At the top of a drone's right fin the tail turns from upright to level. This part makes the turn and lets the tailplane come off.

Datum: the fin's top face on its mid-plane; x aft from the aircraft's nose, in mm.

- Fin and tailplane have the same section there: x 1803 to 1963, 21 thick, symmetrical. The tailplane's mid-plane lies 45 up, and its skins, 0.9 thick, begin 45 inboard.
- The fin has a socket 60.4 x 10.4, 25 deep, centred at x 1852. Two M4 screws cross it from inboard at x 1833 and 1871, 13 down.
- The tailplane's 12 mm spar ends here at x 1838, with a cable way at x 1876. A 7 mm plug points down into the fin at x 1852.
- Rods of 3 mm end here: the rudder's at x 1920 and the elevator's at x 1913.
- A plywood strip closes the tailplane behind x 1900.
- Load: 108 N up or down, and up to 18 N m if both ends are held rigidly.
- Outdoors at sea; 40 a year.

The shape is the common section swept through a quarter turn of 45 mm radius, hollow, with fittings in two directions. That calls for powder printing in PA12.

Downward, a tongue of 60 x 10 mm fills the fin's socket with 0.2 mm of play. Brass inserts in it take the two M4 screws, so the tailplane can come off repeatedly. At the screw holes and plug bore about 43 mm of its length remain: 18,000 N mm / (43 x 10² / 6) = 25 MPa at most. The tongue is therefore solid between these bores; the floor above it, about 3 mm thick, has still to be load-tested.

Inboard, a spigot runs 14 mm under the tailplane's skins and stops short of the plywood strip. The spar is glued into a 12.2 mm bore.

Elsewhere the wall is 1.5 mm. Blocks left inside the bend hold the ends of both hinge rods in 3.2 mm holes, 7.5 mm deep for the rudder and 8.5 mm for the elevator.

The model, in CadQuery:

```python
"""Right tail bend. x runs aft from the aircraft's nose, y to the right from the fin's mid-plane, z up; the fin's top face lies at z = 609."""

import math
import cadquery as cq

WING_SKIN = 0.9
GLUE = 0.1
WING_LINER = WING_SKIN + GLUE
LAP = 14
SHELL = 1.5
HOLLOW = (0.015, 0.94)
PLY_THIN = 3
TRAILING_EDGE = 2 * WING_SKIN
SPAR_BOND = 0.18  # allowed for glue in the outside of a tube's sleeve; the spar's bore itself leaves GLUE all round
REAR_TUBE = (12, 10)
FIN = (609, 1803, 1963, 21)  # top face: z, leading edge, trailing edge, thickness
BEND_R = 45
TAIL_Z = FIN[0] + BEND_R
TAIL_SPAR_X, TAIL_CONDUIT_X, ELEVATOR_X = 1838, 1876, 1913
TAIL_PLUG_D = 7
RUDDER_X = 1920
TONGUE, TAIL_SCREW_X, TAIL_SCREW_Z, TAIL_SEAT = (1852, 60, 10, 25), (1833, 1871), 596, 9  # x, length, width, depth
HINGE_D = 3
REAR_SPAR = 10  # its aft face lies so far ahead of the hinge


def slab(x0, x1, y0=-2000, y1=2000, z0=-1000, z1=1000):
    return cq.Workplane("XY", origin=(x0, y0, z0)).box(x1 - x0, y1 - y0, z1 - z0, centered=False)


def peg(x, z, d, y0, y1):
    """A cylinder along y."""
    return cq.Workplane("XZ", origin=(x, y0, z)).circle(d / 2).extrude(y0 - y1)


def foil_line(inset=0.0, span=(0, 1)):
    """One side of a symmetric NACA four-digit section, an inset under its surface."""
    _, le, te, thick = FIN

    def point(u):
        s = u * u
        half = 5 * thick * (0.2969 * u - 0.126 * s - 0.3516 * s ** 2 + 0.2843 * s ** 3 - 0.1036 * s ** 4) + min(TRAILING_EDGE, thick / 5) / 2 * s
        return cq.Vector(le + s * (te - le), half, 0)

    u0, u1 = map(math.sqrt, span)
    points = []
    for u in (u0 + (u1 - u0) * k / 14 for k in range(15)):
        along = (point(u + 1e-6) - point(u - 1e-6)).normalized()
        p = point(u) + cq.Vector(along.y, -along.x, 0) * inset
        points.append((p.x, p.y))
    return points


def foil(workplane, inset=0.0, span=(0, 1)):
    line = foil_line(inset, span)
    other = [(x, -y) for x, y in reversed(line)]
    knots = list(range(15))
    return (
        workplane.spline(line, parameters=knots)
        .lineTo(*other[0])
        .spline(other[1:], parameters=knots, includeCurrent=True)
        .close()
    )


def panel(y0, y1, inset=0.0, span=(0, 1)):
    """A stretch of tailplane, or of the room in it."""
    sections = [foil(cq.Workplane("XZ", origin=(0, y, TAIL_Z)), inset, span).val() for y in (y0, y1)]
    return cq.Workplane(obj=cq.Solid.makeLoft(sections, True))


def make_right_tail_bend():
    top = FIN[0]
    root = -BEND_R  # the tailplane starts here
    end = root - LAP
    axis = (0, -BEND_R), (1, -BEND_R)

    # the bend, the lap that fits between the tailplane's skins, and the tongue
    bend = foil(cq.Workplane("XY", origin=(0, 0, top))).revolve(90, *axis)
    lap = panel(end, root, WING_LINER, (0, 0.9)).intersect(slab(0, ELEVATOR_X - REAR_SPAR - PLY_THIN - GLUE))
    x, length, width, depth = TONGUE
    tongue = (
        cq.Workplane("XY", origin=(x, 0, top - depth))
        .rect(length, width)
        .extrude(depth)
        .edges("|Z")
        .fillet(3)
    )
    bend = bend.union(lap).union(tongue)

    # the hollow in the bend, less the bosses for the hinge rods
    hollow = (
        foil(cq.Workplane("XY", origin=(0, 0, top)), SHELL, HOLLOW)
        .revolve(82, *axis)
        .rotate((0, -BEND_R, top), (1, -BEND_R, top), 4)
        .cut(slab(ELEVATOR_X - 4.5, ELEVATOR_X + 4.5, -BEND_R, 0, TAIL_Z - 14, TAIL_Z + 20))
        .cut(slab(RUDDER_X - 3, RUDDER_X + 3, -20, 20, top, top + 9))
    )
    bend = bend.cut(hollow)

    # the room in the lap, less the spar's sleeve and its web
    d = REAR_TUBE[0]
    room = (
        panel(end - 1, root, WING_LINER + SHELL, (0.03, 0.58))
        .cut(peg(TAIL_SPAR_X, TAIL_Z, d + 2 * (SPAR_BOND + SHELL), end - 2, root + 1))
        .cut(slab(TAIL_SPAR_X - d / 8, TAIL_SPAR_X + d / 8, end - 2, root + 1, TAIL_Z - 30, TAIL_Z + 50))
    )
    bend = bend.cut(room)

    # spar, conduit and elevator hinge
    bend = (
        bend.cut(peg(TAIL_SPAR_X, TAIL_Z, d + 2 * GLUE, end, root + 6))
        .cut(peg(TAIL_CONDUIT_X, TAIL_Z, 10, end, root + 6))
        .cut(peg(ELEVATOR_X, TAIL_Z, HINGE_D + 0.2, root, root + 8.5))
    )

    # rudder hinge and plug
    bend = bend.cut(
        cq.Workplane("XY", origin=(RUDDER_X, 0, top)).circle((HINGE_D + 0.2) / 2).extrude(7.5)
    ).cut(
        cq.Workplane("XY", origin=(TONGUE[0], 0, top - 40)).circle(TAIL_PLUG_D / 2).extrude(47)
    )

    # screws from the right fin's inner face
    for screw_x in TAIL_SCREW_X:
        bend = bend.cut(peg(screw_x, TAIL_SCREW_Z, 5, -TAIL_SEAT, 6))
    return bend


result = make_right_tail_bend()
```
